Inside each guide wheel of a rail trolley, two 6202 bearings need their inner rings kept apart, so that the clamping force along the axle doesn't squeeze the balls.

The wheel is 28 mm wide. Each bearing is 11 mm wide and should end flush with the wheel's side. Its seat in the hub is 11.1 mm deep. The inner rings are 15 mm in the bore and 21.4 mm outside, with edges broken by 0.6 mm. In some wheels a 14.98 mm sleeve reaches 2 mm past each bearing into the space between them. The hub is bored 30 mm there.

The spacer stands still while the hub turns round it. Some damp will get in. Six wheels per trolley make 240 a year.

Length does the work here. Two flush bearings leave 28 − 22 = 6 mm between them, and the spacer is exactly that. The hub's web between the seats is only 5.8 mm, so the clamping force passes through inner rings and spacer and not across the balls.

An outside of 20 mm keeps the tube on the inner rings' faces, 0.7 mm inside their edge, and far from the turning hub. A bore of 15.5 lets the 14.98 mm sleeves reach in without touching.

303 stainless resists the damp and cuts freely. The tube is drilled and parted from bar, then faced to length, since its end faces must be parallel. The outer edges have 0.3 mm chamfers.

CAD program (CadQuery, mm):

```python
"""Bearing spacer."""

import cadquery as cq

GUIDE_BEARING = (15, 35, 11, 21.4)  # ISO 15, 6202
GUIDE_W = 28
TUBE_EDGE = 0.3
SPACER_D, SPACER_BORE = 20, 15.5
SPACER_L = GUIDE_W - 2 * GUIDE_BEARING[2]

d = SPACER_D
bore = SPACER_BORE
length = SPACER_L

result = (
    cq.Workplane("XY")
    .circle(d / 2)
    .extrude(length)
    .edges("%CIRCLE")
    .chamfer(TUBE_EDGE)
    .faces(">Z")
    .workplane(origin=(0, 0, 0))
    .hole(bore)
)
```
